The flat steel lid of a screw feeder has a solid area behind its filling opening, and noise from the hopper below drives it. Design an absorber for the underside of that area.

- Datum: middle of the lid's underside; x to the right, y to the rear, depths downward.
- The filling opening ends at y = 49 mm.
- A window pane begins at x = -3 mm.
- A frame plate touches the lid at x below -215 mm where y is above 238 mm.
- Screw heads reach forward to y = 262 mm, from 12 mm depth.
- The hopper's rim passes below at 18.5 mm depth and must not be touched.
- The lid is lowered straight down, and is lifted off for service with the absorber on it.
- It hangs overhead, above loose screws, so nothing may fall from it.
- Dry indoor air; 150 pieces a year.

Because it hangs over the hopper, the lining needs a large bond and no loose fasteners. Self-adhesive foam holds by its whole upper face, about 360 cm², and puts no screw or clip above the stock.

The hopper's rim leaves 18.5 mm. Foam 15 mm thick uses most of that and stays 3.5 mm clear.

In plan it is 200 x 180 mm, from x = -210 to -10 and y = 80 to 260. That leaves 7 mm to the window pane, 5 mm to the frame plate and 2 mm to the screw heads at the rear, which is enough for a lid that comes straight down. The front edge stops 31 mm behind the filling opening, out of the way of hands and poured screws.

It is cut from sheet as a rectangle, with corners of 5 mm radius against peeling.

The part in FreeCAD (millimetres):

```python
"""Lid lining. Z points up from the lid's top face, 3 mm above the datum on its underside."""

import FreeCAD as App
import Part
from FreeCAD import Vector

LID_T = 3
LINING_T = 15
LID_LINING = (-210, -10, 80, 260)


def rounded(u0, u1, v0, v1, radius, start, end):
    """A box from start to end along Z, with its upright edges rounded."""
    box = Part.makeBox(u1 - u0, v1 - v0, end - start, Vector(u0, v0, start))
    upright = [e for e in box.Edges if abs(e.tangentAt(e.FirstParameter).z) > 0.99]
    return box.makeFillet(radius, upright)


result = rounded(*LID_LINING, 5, -LID_T - LINING_T, -LID_T)
Part.show(result)
```
